To unlock a folding quadcopter arm, a thumb presses this lever's tail with no more than 15 N. Counting x outward from the joint's butting face and z up from the arm's axis, it swings 25° on a 4 mm dowel at (27, 25.5) in a lug 11 mm wide and 30.1 high, holds a second 4 mm dowel at (8, 24) that hooks behind a fixed tooth 8 mm wide, and is pushed up at x 34.5 by a spring 7 mm across, whose top sits at z 31.3 and presses with 24 N when locked and about 40 N when the arm comes free at 22°. A landing pulls the two dowels apart with 600 N, the cover's slot begins at x -5, and 1,200 are made a year.

The thumb's limit sets the length. The tail reaches x 66, 39 mm beyond the pivot, while the spring pushes 7.5 mm from it. That takes 24 × 7.5 / 39 = 4.6 N to start, and about 9 N to free the arm, before friction.

The lever is milled from 6061-T6 as a channel, 16 mm wide outside and 11.2 inside, so it straddles the lug with 0.1 mm on each side and the tooth with more. From dowel to dowel the cheeks are raised to 3.9 mm each. Both dowels are pressed in there, and 600 N gives a bearing pressure of about 20 MPa.

The web over the lug has its underside at z 30.5, with a shallow cup, 8.5 mm across and 0.8 deep, that keeps the spring's end in place. Behind the channel the tail is cranked up and thins to 2 mm, which gives the thumb travel above the arm. The inner end stops at x -1, clear of the slot's end.

The model, in build123d:

```python
"""Lever."""

from build123d import *

PIN_CHAMFER = 0.3
PIN_PRESS = 0.02
SIDE_PLAY = 0.2
LUG_W = 11
LUG_ROOT = 3.2
LEVER_PIN = (27, 25.5)
CATCH = (8, 24)
LATCH_PIN_D = 4
LEVER_W, LINK_W, LINK_R = 16, 19, 4
LEVER_CHIN, LEVER_HEEL, LEVER_HUMP, LEVER_DIP, LEVER_TIP = (7, 19), (-1, 27), (5, 36), (22, 33), (66, 34.2)
LEVER_BELLY, LEVER_HIP = 21, (36.5, 23)
HUMP_R, DIP_R = 30, 60
WEB_Z, TAIL_X, TIP_T = 30.5, 41, 2
CHANNEL_W = LUG_W + SIDE_PLAY
SPRING_X = 34.5
SPRING_CUP = (8.5, 0.8)
LOW = (Align.CENTER, Align.CENTER, Align.MIN)
HIGH = (Align.CENTER, Align.CENTER, Align.MAX)


def corners_near(sketch, *points):
    return [sketch.vertices().sort_by_distance((*point, 0))[0] for point in points]


def across(x, z, y=0):
    """A plane that looks along +y, at a place in the side view."""
    return Plane((x, y, z), x_dir=(1, 0, 0), z_dir=(0, 1, 0))


def flanks(x, z, width):
    """The two sides of something that wide, at a place in the side view, each looking outward."""
    return across(x, z, width / 2), across(x, z, -width / 2).reverse()


heel_x, (tip_x, tip_z) = LEVER_HEEL[0], LEVER_TIP
dip = [LEVER_DIP, (TAIL_X, LEVER_DIP[1])]
throat, under_tip, belly = (LEVER_HIP[0], WEB_Z), (tip_x, tip_z - TIP_T), (LEVER_PIN[0] + 2, LEVER_BELLY)
with BuildPart() as lever:
    with BuildSketch(Plane.XZ) as side:
        with BuildLine():
            Polyline((heel_x, LEVER_HUMP[1]), LEVER_HUMP, *dip, LEVER_TIP, under_tip, (TAIL_X, WEB_Z), throat,
                     LEVER_HIP, belly, LEVER_CHIN, LEVER_HEEL, close=True)
        make_face()
        fillet(corners_near(side, *dip), DIP_R)
        fillet(corners_near(side, LEVER_HUMP), HUMP_R)
        fillet(corners_near(side, throat), LUG_ROOT)
        fillet(corners_near(side, LEVER_HIP, LEVER_CHIN, LEVER_HEEL), LINK_R)
        fillet(corners_near(side, (heel_x, LEVER_HUMP[1])), 2)
        fillet(corners_near(side, LEVER_TIP, under_tip), 0.7)
    extrude(amount=LEVER_W / 2, both=True)
    # a raised link on each cheek, from pin to pin
    with BuildSketch(Plane.XZ):
        SlotCenterPoint((Vector(*CATCH) + Vector(*LEVER_PIN)) / 2, LEVER_PIN, 2 * LINK_R)
    extrude(amount=LINK_W / 2, both=True)
    with Locations((0, 0, WEB_Z)):
        Box(2 * TAIL_X, CHANNEL_W, WEB_Z, align=HIGH, mode=Mode.SUBTRACT)
    with Locations((SPRING_X, 0, WEB_Z)):
        Cylinder(SPRING_CUP[0] / 2, SPRING_CUP[1], align=LOW, mode=Mode.SUBTRACT)
    with Locations(*flanks(*LEVER_PIN, LINK_W), *flanks(*CATCH, LINK_W)):
        CounterSinkHole((LATCH_PIN_D - PIN_PRESS) / 2, LATCH_PIN_D / 2 + PIN_CHAMFER, LINK_W / 2, 90)

result = lever.part
```
